- Job: keep sparks and dust from a cutting table out of the neighbouring bay, where the laser source lies.
- It shuts an opening in a welded steel frame, 1600 mm wide and 240 mm high, between two posts, a lower and an upper cross member. Both members are 100 mm deep.
- Datum: middle of the opening's lower edge. Two smoke ducts pass through, each 200 mm wide and 138 mm high, with their middles 650 mm to either side. Their tops touch the upper cross member.
- The ducts are pushed in lengthwise from the rear after this piece is in place.
- The shelf of the source begins 40 mm behind the members' front faces.
- No load but its own weight.
- 120 a year.

Nothing presses on this wall, so it only has to stop sparks and hold its shape while it is welded to the two cross members. A flat sheet of S235, 2 mm thick and 1598 x 239 mm, weighs 6 kg at most and does that, once the gaps round its edge are sealed.

The ducts decide the outline. They lie right against the upper member, so no strip can remain above them, and the openings become notches that are open at the top. Each is 202 mm wide and starts 2 mm below the duct. The millimetre at each side and the two below let a 4 m duct slide through without catching, even where the upper member, and the duct with it, lies 1 mm low. Gaps of this size stop coarse dross. They do not stop dust and fine sparks: left open, they would make a slot 480 mm long round each duct. With the ducts in and the frame painted, these slots and the 1 mm gaps at the posts are filled with a bead of heat-resistant sealant, from the source's side and before the source goes in. The lower corners have a 3 mm radius.

What remains is a 100 mm band along the bottom, a middle field and a 48 mm tongue beside each post. It is one laser cut with no bends, painted with the frame.

A sheet exactly as large as the opening would have no room, since a welded frame can come out a millimetre or so small. So the outline ends 1 mm short of each post and 1 mm short of the upper member, which gives 1598 x 239 mm. The gap under the upper member and the joint on the lower one are filled with the same sealant wherever the weld does not close them.

CAD program (FreeCAD, mm):

```python
"""Lower bulkhead, drawn where it stands in the machine: x from the middle, y toward the rear, z up from the floor.
The middle of the opening's lower edge is at x = 0, z = 200. The cross members' front faces are at y = 3450, and the sheet lies from y = 3474 to 3476."""

import FreeCAD as App
import Part
from FreeCAD import Vector

SHEET = 2
FRAME_PLAY = 1  # room at each post and at the top, since the welded frame may come out small
FRAME_X = (800, 1000)
FRAME_Z = 100
TOP_CROSS = (100, 150, 10)
LOW_CROSS = (100, 100, 10)
CROSS_Y, CROSS_TOP = (380, 1420, 2460, 3500, 4330), 590
BULKHEAD_Y = (CROSS_Y[3] - 24, CROSS_Y[3] + 28)
HOPPER_Z = (302, 545)
DUCT_X = (550, 750)
DUCT_Z = (HOPPER_Z[0], CROSS_TOP - TOP_CROSS[1])
BOTH = (1, -1)


def span(middle, size):
    return middle - size / 2, middle + size / 2


def slab(y, a, b, thick, r=None):
    """A plate over the spans a (x) and b (z), from y toward the front; r rounds its corners."""
    plate = Part.makeBox(a[1] - a[0], thick, b[1] - b[0], Vector(a[0], y - thick, b[0]))
    if r:
        plate = plate.makeFillet(r, [e for e in plate.Edges if e.BoundBox.YLength > thick / 2])
    return plate


bulkhead = slab(BULKHEAD_Y[0], span(0, 2 * (FRAME_X[0] - FRAME_PLAY)), (FRAME_Z + LOW_CROSS[1], DUCT_Z[1] - FRAME_PLAY), SHEET)
for s in BOTH:  # room to push the ducts in; sealed afterwards
    bulkhead = bulkhead.cut(slab(BULKHEAD_Y[0] + 1, span(s * sum(DUCT_X) / 2, DUCT_X[1] - DUCT_X[0] + 2), (DUCT_Z[0] - 1 - FRAME_PLAY, DUCT_Z[1] + 10), SHEET + 2, 3))

result = bulkhead
Part.show(result)
```
